A light floor robot pulls itself along on two driven wheels and deliberately skids one of them to turn at a wall. This part is the tread.

- Fits a plastic hub, Ø17 × 5 mm, with a central ridge 0.6 mm high, 1.2 mm wide at its crest, with 45° flanks.
- Must stay on the hub without glue and be fitted by hand.
- The axle's centre is 11 mm above the floor, and the axle settles 0.1 mm in its bearings under load.
- The turret wall stands 0.4 mm from the hub's inner face. The notch round the wheel is 23.6 mm long.
- Load per wheel: 0.65 N running, 25.5 N when someone leans on the robot.
- Grip of about 0.45 N wanted on dry wood and tile, without marks.
- 100,000 a year.

Grip of 0.45 N from 0.65 N of load needs a friction of 0.7, which natural rubber can give on clean dry floors. Dust lowers it, so grip and marking are to be tested.

The tyre is 22 mm across and 5 mm wide, as wide as the hub, so it keeps the 0.4 mm gap to the turret. Its bore is 16.7 mm against the hub's 17 mm. That 2% stretch holds it on, and a groove matching the ridge stops it from walking off sideways when it skids.

Stretching also makes it grow: at constant volume the outer radius rises by about 0.1 mm. That is as much as the axle settles, so the ride height comes out right.

The rubber is about 2.65 mm thick beside the groove. Shoulders of 1 mm radius let the tread slide sideways over floor joints. It is pressed and cured in a shut mould, then stripped off the core's ridge, which rubber allows.

CAD program (build123d, mm):

```python
"""Tyre. Its bore is drawn free; the hub stretches it by 2%, and it grows by as much as the axle settles in its bearings."""

from build123d import *

WHEEL_D = 22
WHEEL_W = 5
HUB_D, HUB_RIDGE, HUB_RIDGE_W = 17, 0.6, 1.2
TYRE_STRETCH, TYRE_SHOULDER = 0.3, 1  # the tyre's bore is so much under the hub
CENTRE = [(0, 0)]


def turned(spots, profile, mode=Mode.ADD):
    """Round features, from their (radius, z) outline; a third number rounds that corner."""
    with BuildSketch(Plane.XZ) as half:
        Polygon(*[corner[:2] for corner in profile], align=None)
        for r, z, radius in (corner for corner in profile if len(corner) > 2):
            fillet(half.vertices().sort_by_distance((r, z))[0], radius)
    solid = revolve(half.sketch, Axis.Z, mode=Mode.PRIVATE)
    with Locations(*spots):
        add(solid, mode=mode)


def hub_rim():
    """The face on which the tyre sits, with the ridge that keeps it on."""
    r, half, ridge = HUB_D / 2, WHEEL_W / 2, HUB_RIDGE_W / 2
    return [(r, -half), (r, -ridge - HUB_RIDGE), (r + HUB_RIDGE, -ridge), (r + HUB_RIDGE, ridge), (r, ridge + HUB_RIDGE), (r, half)]


r, half = WHEEL_D / 2, WHEEL_W / 2
with BuildPart() as tyre:
    turned(CENTRE, [*[(bore - TYRE_STRETCH / 2, z) for bore, z in hub_rim()], (r, half, TYRE_SHOULDER), (r, -half, TYRE_SHOULDER)])

result = tyre.part
```
